This is the long exhaust duct of a pulse-jet fogger. Its length and bore set the engine's pulse rate, and disinfectant is injected near its open end.

- It starts at the small end of the combustion chamber's cone, to which it is welded. That opening is 21 mm in diameter.
- Chamber and cone hold 0.54 L. The pulse rate should be about 100 a second, with sound travelling at 575 m/s in the hot gas.
- A nozzle boss with a 10 mm spigot is welded in from one side, 476 mm from the start.
- It runs inside a cooling tube of 48.6 mm bore, which continues beyond it. The nozzle, screwed into the boss, passes through a 28 mm window of that tube, with 9 mm free ahead of it when cold.
- Two centring stars of 25.2 mm bore are welded round it, 138 and 408 mm from the start. They slide in the cooling tube.
- Metal temperature: about 550 °C, with wet disinfectant at the outlet.
- Quantity: 100 a year.

Chamber and duct act like a bottle with a long neck. With the cone's 21 mm opening carried straight on, the neck has an area of 346 mm². A length of 513 mm then gives 575,000 / 2π x √(346 / (542,000 x 513)) = 102 pulses a second. Firing tests must confirm it.

That makes the part a plain sawn length of 25 x 2 mm tube in 321, which welds to the cone and resists the heat. 304 would not resist the disinfectant for long: hours at 550 °C form chromium carbides at its grain boundaries, and the wet outlet then corrodes along them. In 321, titanium binds the carbon. Titanium burns off in the arc, so the welds take 347 filler, which has niobium instead. The nozzle boss sits in the same heat and wet, so its designer is asked to make it in 321 too. The 2 mm wall leaves metal for the boss's weld. One 10 mm hole, through one wall only, takes the spigot. It lies 37 mm from the open end.

From cold to 550 °C the tube grows by about 513 x 530 x 18.6 x 10⁻⁶ = 5.1 mm. Its far end therefore has no flange or stop and is free to move forwards.

CAD program (CadQuery, mm):

```python
"""Resonator."""

import cadquery as cq

GUARD_U = 59
NECK_L = 18
MANIFOLD_DEEP = 20
MANIFOLD_U, THROAT_L = GUARD_U + NECK_L, 38
HEAD_U, HEAD_T = MANIFOLD_U + MANIFOLD_DEEP + THROAT_L, 4
CHAMBER_T = 2
CHAMBER_L = 80
CONE_L, CONE_SKIRT = 65, 6
RESONATOR_D, RESONATOR_T, RESONATOR_END = 25, 2, 805  # tube in stainless steel 321, not 304: hot, then wet
RESONATOR_U = HEAD_U + HEAD_T + CHAMBER_L + CONE_SKIRT + CONE_L + CHAMBER_T
NOZZLE_U = 768
BOSS_SPIGOT = 10

d = RESONATOR_D
wall = RESONATOR_T
length = RESONATOR_END - RESONATOR_U
at = NOZZLE_U - RESONATOR_U
hole = BOSS_SPIGOT

tube = cq.Workplane("XY").circle(d / 2).circle(d / 2 - wall).extrude(length)
bore = cq.Workplane("YZ", origin=(0, 0, at)).circle(hole / 2).extrude(d)

result = tube.cut(bore)
```
